The parachute cover on a drone's back is held by a latch at its front. When the latch lets go, the cover tips up about its rear edge and flies off. Two arms under the cover, 55 mm each side of the centre line, must hold that rear edge down until then.

Along the aircraft, x counts from the nose tip and z from the chord plane. Each arm sits in upright slots, 4.2 mm wide and closed at z 176, in two cross bows whose front faces are at x 1,789 and 2,170; both are 12 mm thick. The bay's fixed rim starts at x 2,250, is 18 mm long, and has its underside at about z 184. Air suction at 220 m/s lifts each arm's end with 0.3 kN. 120 a year, and the cover is lost on every flight.

As each flight throws it away, the arm has to be one flat laser-cut piece with no further machining. It is 4 mm plate, which drops into the 4.2 mm slots with room for glue.

It is a rail 14 mm deep and about 470 mm long, from the front bow to a toe at x 2,260. The toe cranks up to about z 182 and reaches 10 mm under the rim: enough to hold, and short enough to swing out as the cover tips. Its end is rounded to 2 mm so it doesn't catch. The gap of about 1.6 mm under the rim lets the cover settle flush.

The rear bow ends 73 mm ahead of the load, so the rail bends with 0.3 kN × 73 mm = 22 N·m. On a modulus of 131 mm³ that is about 170 MPa. I choose 7075-T6, where it is about a third of yield, and anodise it.

The part in OpenSCAD (millimetres):

```openscad
// Cover arm. A rail under the cover; its toe reaches under the land, the bay's fixed rim, and holds the rear edge down while the latch is shut.
//
// Drawn flat: x is the aircraft's x, y is the aircraft's z, and the plate's thickness lies evenly about z = 0.

$fn = 96;

RIB_T = 9;
CHUTE_HATCH = [[1756, 125], [2250, 125]];
BAY_FRAME_X = 1750;
LUG_T = 4;
LATCH_X = BAY_FRAME_X + RIB_T + 28;
COVER_ARM_H = 14;
COVER_TOE = 10;
BOW_XS = [LATCH_X + LUG_T / 2, 2170];
BOW_Z = 172;

ARM_TOP = BOW_Z + 4;

tip = CHUTE_HATCH[1][0] + COVER_TOE;
low = ARM_TOP - COVER_ARM_H;
toe = 182.173;  // height of the toe, just under the land
toe_r = 2;

function arc(centre, r, start, end, count = 24) =
    [for (k = [0:count]) let (a = start + (end - start) * k / count) centre + r * [cos(a), sin(a)]];

module outline() {
    // the angle that the edge turns through at the toe's lower corner
    turn = 90 - atan2(toe - 7 - low, 30);
    polygon(concat(
        [[BOW_XS[0], low], [tip - 30, low]],
        arc([tip - toe_r, toe - 7 + toe_r * tan(turn / 2)], toe_r, -turn, 0),
        arc([tip - toe_r, toe - toe_r], toe_r, 0, 90),
        [[tip - 16, toe], [tip - 26, ARM_TOP], [BOW_XS[0], ARM_TOP]]
    ));
}

// A flat piece about z = 0.
module plate(thick) {
    linear_extrude(height = thick, center = true) children();
}

plate(LUG_T) outline();
```
